- Interrupts a slotted photo sensor so that an axis finds its home. The same part goes on all four axes, 1,200 a year.
- Datum: the carriage's end face (x = 0, outwards positive), the slot's middle (y = 0) and the carriage's mounting plane (z = 0).
- Carriage: M3 threads in the end face at y = 5.5 and 11.5, z = 4.5, for button screws with heads 5.7 mm wide and 1.65 mm high.
- Guide rail: it runs under the blade, with its top at z = -3.5 on the vertical axis and at z = -5 on the others.
- Sensor: 6 mm long, slot 4 mm wide and open at both ends. When the carriage meets its buffer, the sensor begins at x = 6. The buffer then gives up to 5 mm more. The vertical axis has a shorter one, with only 5 mm of rubber, 10 mm across, 90 Shore A.
- The slot's floor lies between z = -8 and -4, its open edge between 0 and +4, depending on the axis.
- Behind the sensor on some axes: an 8.5 mm hole centred at z = 0.5. On the vertical axis: a solid wall, at x = 18 when the carriage meets its buffer.
- No load but its own weight.

The sensor's slot is open at both ends, so the flag can pass right through and run on in a crash. It reaches 13 mm from the carriage, 1 mm past the sensor when the buffer is met. The blade is 7 mm high, small enough to run on into the 8.5 mm hole.

On the vertical axis a wall stands 5 mm beyond the tip instead, and the screw heads, which reach x = 2.65, face the sensor 3.35 mm away. The slide's 6 kg at 200 mm/s carry 0.12 J, and the motor pushes with up to 157 N. The buffer, at some 330 N/mm, stops both in about 1.5 mm, so neither wall nor sensor is hit. On the other axes the heads pass over the sensor.

One height has to suit every axis. From z = -3 to +4 the blade clears the highest slot floor by 1 mm and still covers 3 mm of the lowest slot. The play of its screw holes can lift the blade by 0.6 mm, so the sensor's beam has to cross within the upper 2.4 mm of that slot; its data sheet must show that before the flag is made. The blade clears the rail of the vertical axis by only 0.5 mm, and the same play lets it dip by 0.6 mm. The flag is screwed on before the carriage meets its rail, so on that axis it must be pushed towards +z while its screws are tightened.

I use 1 mm steel, which leaves 1.5 mm on each side in the slot. One bend turns a 15 mm foot flat against the carriage, with two 3.4 mm holes. Two screws stop it from turning into the sensor. The blade sits lower than the foot, so the blank is stepped, which costs nothing extra on a laser. Zinc plating keeps the thin edges from rusting.

The model, in FreeCAD:

```python
"""Home flag."""

import math

import FreeCAD as App
import Part
from FreeCAD import Vector

DOWN = Vector(0, 0, -1)
RIGHT = Vector(1, 0, 0)
CLEARANCE = {2: 2.4, 3: 3.4, 4: 4.5, 5: 5.5, 6: 6.6, 8: 9}
FLAG_T = 1
FLAG_L = 13
FLAG_W = 14.5
FLAG_ROOT = (3.5, 6)
FLAG_PLATE_Z, FLAG_BLADE_Z, FLAG_SCREW_Y, FLAG_SCREW_Z = (1.5, 8), (-3, 4), (5.5, 11.5), 4.5


def angle_section(out, down, t, r):
    """Sheet bent square: the outer corner at the origin, one leg along +x and one along -y."""
    c = r + t
    inner = c - r * math.sqrt(0.5)
    outer = c - c * math.sqrt(0.5)
    legs = Part.makePolygon([
        Vector(t, -c, 0), Vector(t, -down, 0), Vector(0, -down, 0), Vector(0, -c, 0),
    ]).Edges
    legs.append(Part.Arc(Vector(0, -c, 0), Vector(outer, -outer, 0), Vector(c, 0, 0)).toShape())
    legs += Part.makePolygon([
        Vector(c, 0, 0), Vector(out, 0, 0), Vector(out, -t, 0), Vector(c, -t, 0),
    ]).Edges
    legs.append(Part.Arc(Vector(c, -t, 0), Vector(inner, -inner, 0), Vector(t, -c, 0)).toShape())
    return Part.Face(Part.Wire(legs))


FLAG_SCREWS = [Vector(0, y, FLAG_SCREW_Z) for y in FLAG_SCREW_Y]


def make_home_flag():
    section = angle_section(FLAG_ROOT[1], FLAG_W + FLAG_T / 2, FLAG_T, FLAG_T)
    section.Placement = App.Placement(Vector(0, -FLAG_T / 2, FLAG_PLATE_Z[1]), App.Rotation(RIGHT, 180))
    plate = section.extrude(DOWN * (FLAG_PLATE_Z[1] - FLAG_PLATE_Z[0]))
    blade = Part.makeBox(
        FLAG_L - FLAG_ROOT[0], FLAG_T, FLAG_BLADE_Z[1] - FLAG_BLADE_Z[0],
        Vector(FLAG_ROOT[0], -FLAG_T / 2, FLAG_BLADE_Z[0]),
    )
    flag = plate.fuse(blade).removeSplitter()
    holes = [Part.makeCylinder(CLEARANCE[3] / 2, FLAG_T, point, RIGHT) for point in FLAG_SCREWS]
    return flag.cut(holes)


result = make_home_flag()
Part.show(result)
```
